This panel closes a fighting robot's drive bay from below, on a slope, and carries the motor's speed controller.

- Datum: the uppermost screw line; distances run down the slope.
- It lies between two side walls, 152 mm apart inside. Each has M8 screws at 0, 73, 146 and 219, which reach 33 mm past its inner face.
- Room along the slope: from −22 to 270. Under the lower end, in the middle, the head of the weapon lock's bolt must slide past; a square end clears it only up to 262.
- Controller: 0.38 kg, mounting holes 102 mm apart across the slope and 50 along it, centred at 135. It stands on rubber buffers with M4 studs 10 mm long.
- For service the panel must swing down with the controller on it, without coming off.
- Debris and blows come from below.
- Two a year.

The screws arrive from the sides, so the panel must hold thread in its edges, and plastic thread there would pull out under knocks. I use HDPE, 20 mm thick, with 9 mm holes drilled 40 mm into the edges. Cross holes of 12.2 mm take steel barrel nuts, 25 mm from each wall's inner face. The screw ends at 33 mm, just past the nut.

With the lower six screws out, the upper two act as a hinge, and the controller comes down with the panel.

It measures 286 by 151 mm. It ends at 266, which leaves 4 mm; if it ended at 255, a slot of 15 mm across its lower end would let debris in. The lower edge of that end, on the underside, is chamfered by 10 mm, or it would block the lock bolt's head; with the chamfer it clears the head by over 3 mm. Between the walls it has 1 mm of play: HDPE grows by nearly 0.5 mm over 20 °C, so a panel of the full 152 mm could bind as it swings. Outline, chamfer and barrel holes are routed in one setting, underside up, and the edges are drilled in a jig.

The controller's four M4 holes are tapped 12 mm deep and drilled to 14. They are blind, so they let nothing in from below. Thread in plastic is enough here, since each carries only a quarter of 0.38 kg through rubber.

The part in FreeCAD (millimetres):

```python
"""Floor. It carries a speed controller, and swings down on its two upper screws."""

import math
import FreeCAD as App
import Part
from FreeCAD import Vector

CLEAR = {3: 3.4, 4: 4.5, 5: 5.5, 6: 6.6, 8: 9, 10: 11, 14: 15.5}  # clearance holes
SHEET = 20  # HDPE
INSIDE = 76  # walls' inner faces from the middle
FLOOR_STEP = 73
FLOOR_ENDS = (-20, 266)
FLOOR_WIDTH = 2 * INSIDE - 1  # with play to swing between the walls
END_CHAMFER = 10  # clears the lock bolt's head
FLOOR_SCREWS = [k * FLOOR_STEP for k in range(4)]
BARREL_HOLE = 12.2
BARREL_IN = 25  # from the walls' inner faces
BARREL_DRILL = 40
ESC_AT = 135
ESC_SCREW = (51, 25)
BUFFER_HOLE = (12, 14)  # in the floor: the thread's and the drilled depth


def corners(x, y):
    return [(x, y), (-x, y), (-x, -y), (x, -y)]


def drilled(d, depth, drill=None, point=140):
    """A hole that goes down from z = 0 and ends in a drill's point; drill: (diameter, depth) under a thread."""
    small, deep = drill or (d, depth)
    tip = small / 2 / math.tan(math.radians(point / 2))
    hole = Part.makeCylinder(small / 2, deep, Vector(0, 0, -deep))
    hole = hole.fuse(Part.makeCone(0, small / 2, tip, Vector(0, 0, -deep - tip)))
    if drill:
        hole = hole.fuse(Part.makeCylinder(d / 2, depth, Vector(0, 0, -depth)))
    return hole.removeSplitter()


BUFFER_HOLES = [(ESC_AT + d, v) for v, d in corners(*ESC_SCREW)]
BARRELS = [(d, s * (INSIDE - BARREL_IN)) for d in FLOOR_SCREWS for s in (1, -1)]

start, end = FLOOR_ENDS
profile = [
    (start, 0),
    (end - END_CHAMFER, 0),  # lower end, underside
    (end, END_CHAMFER),
    (end, SHEET),
    (start, SHEET),
    (start, 0),
]
side = Part.Face(Part.makePolygon([Vector(x, -FLOOR_WIDTH / 2, z) for x, z in profile]))
floor = side.extrude(Vector(0, FLOOR_WIDTH, 0))

floor = floor.cut([Part.makeCylinder(BARREL_HOLE / 2, SHEET + 2, Vector(x, y, -1)) for x, y in BARRELS])

screw_hole = drilled(CLEAR[8], BARREL_DRILL)
for x in FLOOR_SCREWS:
    for s in (1, -1):
        place = App.Placement(Vector(x, s * FLOOR_WIDTH / 2, SHEET / 2), App.Rotation(Vector(1, 0, 0), -90 * s))
        floor = floor.cut(screw_hole.transformed(place.toMatrix()))

buffer_hole = drilled(4, BUFFER_HOLE[0], (3.3, BUFFER_HOLE[1]))
floor = floor.cut([buffer_hole.translated(Vector(x, y, SHEET)) for x, y in BUFFER_HOLES])

result = floor
Part.show(result)
```
